First reduction in a toy's gearbox: it takes a level motor shaft's drive and passes it to an upright wheel, 21:1 in two steps. Datum: its own upright axis, with heights above the floor.

The motor's pinion has 10 teeth, module 0.5, shifted +0.3. Its axis is at height 44.5 and points at ours, with free teeth from 8.9 to 12.8 mm out. The driven wheel has 48 teeth, module 0.5, shifted −0.3, on an upright axis 14.5 mm away, at heights 31.3 to 33.5. Our piece runs free on a 2 mm steel shaft that turns at another speed, and stands on a hub whose top is at 30.7. The chamber has a radius of 12.8 mm and a roof at 48.4.

The motor turns at 6,800 rpm with 0.55 mN m, and gives 1.9 mN m stalled. Make 200,000 a year.

Shafts at right angles with meeting axes call for a face gear. Its mate stays a plain spur pinion, which need not be set exactly along its shaft.

With 44 teeth the first step is 4.4. A 10-tooth pinion on the same piece drives the 48-tooth wheel at 4.8, which makes 21.1 in all. The face teeth run from 10.8 to 12.2 mm out, within the motor pinion's free length, and the disc's 12.3 mm radius clears the chamber by 0.5 mm.

I mould both gears as one piece in acetal, which is quiet and runs well on steel. Stalled, the small pinion's teeth carry 1.9 × 4.4/2.5 = 3.3 N.

The bore is 2.1 mm and 17 mm long, so the tooth forces can't tilt the disc much. A foot of only 3.9 mm across stands on the hub below, which keeps the rubbing radius small.

The part in build123d (millimetres):

```python
"""Crown gear."""

from math import acos, atan2, copysign, cos, degrees, pi, radians, tan
from build123d import *

DRAFT = tan(radians(1))
SEATED = 0.03  # the grease on a thrust face; gears are drawn where their tooth force pushes them
GATE_ROOM = 0.6  # free above the stub of a gear's gate
MODULE, PRESSURE, SHIFT, BACKLASH = 0.5, radians(20), 0.3, 0.1
PINION_TEETH = 10
CROWN_TEETH = 44
WHEEL_TEETH = 48
LAY_X = -MODULE * (PINION_TEETH + WHEEL_TEETH) / 2
PINION_REACH = MODULE * (PINION_TEETH / 2 + SHIFT)
CLOSE_D = 2.1
MOTOR_Z = 44.5
LAY_WHEEL_Z = (28.3, 30.7)
MAIN_WHEEL_Z = (31.3, 33.5)
CHAMBERS = [(0, 12.8, 27.4, 34.2), (LAY_X, 12.8, 27.4, 48.4), (LAY_X, 2.8, 25.4, 29), (LAY_X, 7.1, 49.7, 63.1),
            (0, 9.6, 54.5, 62.5), (0, 4.6, 61, 71.3), (0, 2.8, 72.5, 91.2)]


def outline(corners, inset=0):
    """A closed wire through corners (u, v, radius), drawn in by inset."""
    spots = [Vector(u, v) for u, v, _ in corners]
    sense = copysign(1, sum(a.cross(b).Z for a, b in zip(spots, spots[1:] + spots[:1])))
    bends = []
    for before, spot, after, (*_, radius) in zip(spots[-1:] + spots, spots, spots[1:] + spots[:1], corners):
        a, b = (spot - before).normalized(), (after - spot).normalized()
        turn = atan2(a.cross(b).Z, a.dot(b)) * sense
        spot = spot + Vector(-a.Y - b.Y, a.X + b.X) * (sense * inset / (1 + a.dot(b)))
        r = radius and max(radius - inset * copysign(1, turn), 0.2)
        reach = r * tan(abs(turn) / 2)
        bends.append((spot - a * reach, r and spot + (b - a).normalized() * (r / cos(turn / 2) - r), spot + b * reach))
    edges = []
    for (start, middle, end), following in zip(bends, bends[1:] + bends[:1]):
        edges += [Edge.make_three_point_arc(start, middle, end)] if (end - start).length else []
        edges.append(Edge.make_line(end, following[0]))
    return Wire(edges)


def mirrored(half):
    """The corners of a symmetric outline, from those of its +x half."""
    return half + [(-u, v, r) for u, v, r in reversed(half) if u]


def across(axis, at):
    """The sketch plane square to an axis: (y, z) for x, (x, z) for y, (x, y) for z."""
    return {"x": Plane.YZ.offset(at), "y": Plane.XZ.offset(-at), "z": Plane.XY.offset(at)}[axis]


def turned(profile, axis, u=0, v=0, inset=0):
    """A profile (radius, place along the axis[, corner radius]) revolved about an axis through (u, v)."""
    centre = across(axis, 0).from_local_coords((u, v))
    way, out = {"x": ((1, 0, 0), (0, 0, 1)), "y": ((0, 1, 0), (0, 0, -1)), "z": ((0, 0, 1), (0, 1, 0))}[axis]
    plane = Plane(centre, x_dir=out, z_dir=Vector(out).cross(Vector(way)))
    return Solid.revolve(plane * Face(outline([(*p, 0)[:3] for p in profile], inset)), 360, Axis(centre, way))


def pin(axis, u, v, tip, root, d, draft=0):
    """A round pin, d across at its tip, that grows toward its root."""
    return turned([(0, tip), (d / 2, tip), (d / 2 + abs(root - tip) * draft, root), (0, root)], axis, u, v)


def tooth_angle(teeth, shift, radius, backlash=BACKLASH):
    """Half the angle that an involute tooth takes up at a radius."""
    pitch_r = MODULE * teeth / 2
    slant = acos(min(pitch_r * cos(PRESSURE) / radius, 1))
    thickness = MODULE * (pi / 2 + 2 * shift * tan(PRESSURE)) - backlash / 2
    return thickness / (2 * pitch_r) + tan(PRESSURE) - PRESSURE - tan(slant) + slant


def toothed(teeth, shift, z, radius=lambda r: r, cone=0, backlash=BACKLASH):
    """The outline of involute teeth at z, one of them on +x. On a cone they have the form of the back cone's spur gear."""
    form = teeth / cos(cone)
    pitch_r = MODULE * form / 2
    root, tip = pitch_r - MODULE * (1.25 - shift), pitch_r + MODULE * (1 + shift)
    start = max(root, pitch_r * cos(PRESSURE))
    spot = lambda k, hand, r: Vector(radius(r), 0, z).rotate(Axis.Z, degrees(2 * pi * k / teeth + hand * tooth_angle(form, shift, r, backlash) / cos(cone)))
    edges = []
    for k in range(teeth):
        for hand in (-1, 1):
            edges.append(Edge.make_three_point_arc(*(spot(k, hand, r) for r in (start, (start + tip) / 2, tip))))
            edges += [Edge.make_line(spot(k, hand, root), spot(k, hand, start))] if start > root else []
        edges += [Edge.make_line(spot(k, -1, tip), spot(k, 1, tip)), Edge.make_line(spot(k, 1, root), spot(k + 1, -1, root))]
    return Wire(edges)


def spur(teeth, shift, low, high):
    return Solid.extrude(Face(toothed(teeth, shift, low)), (0, 0, high - low))


def crown(teeth, rim):
    """A disc with teeth on its face, out to rim x the pitch radius; its pitch plane is z = 0, and a gap lies on +x."""
    pitch_r, root, sections = MODULE * teeth / 2, -1.3 * MODULE, []
    for r in (pitch_r * 0.985, pitch_r * rim):
        rolling = r * PINION_TEETH / teeth
        slope = tan(acos(MODULE * PINION_TEETH / 2 * cos(PRESSURE) / rolling))
        half = lambda z: pi * r / teeth - rolling * tooth_angle(PINION_TEETH, SHIFT, rolling) - BACKLASH * 0.8 - (z - PINION_REACH + rolling) * slope
        sections.append(across("x", r) * outline(mirrored([(half(z), z, 0) for z in (root - 0.02, MODULE)])))
    tooth = Solid.make_loft(sections, ruled=True)
    return pin("z", 0, 0, root, root - 1.3, 2 * pitch_r * rim + 0.2) + [tooth.rotate(Axis.Z, 360 * (k + 0.5) / teeth) for k in range(teeth)]


def bore(low, high, d):
    """A shaft's hole, with a lead-in at each end."""
    r = d / 2
    return turned([(0, low), (r + 0.25, low), (r, low + 0.3), (r, high - 0.3), (r + 0.25, high), (0, high)], "z")


plane, low, top = MOTOR_Z - PINION_REACH, LAY_WHEEL_Z[1] + SEATED, CHAMBERS[1][3] - GATE_ROOM
with BuildPart() as gear:
    add(Pos(0, 0, plane) * crown(CROWN_TEETH, 1.11))
    add([pin("z", 0, 0, MAIN_WHEEL_Z[1] + 1.2, plane - 1, 6.4, DRAFT), pin("z", 0, 0, top, plane - 1, 4.4, DRAFT)])
    add(spur(PINION_TEETH, SHIFT, MAIN_WHEEL_Z[0], MAIN_WHEEL_Z[1] + 1.2).rotate(Axis.Z, 180 / PINION_TEETH))
    add(pin("z", 0, 0, low, MAIN_WHEEL_Z[0], 3.9))  # it stands on the hub below, clear of the stub that the hub's own gate leaves
    add(bore(low, top, CLOSE_D), mode=Mode.SUBTRACT)

result = gear.part
```
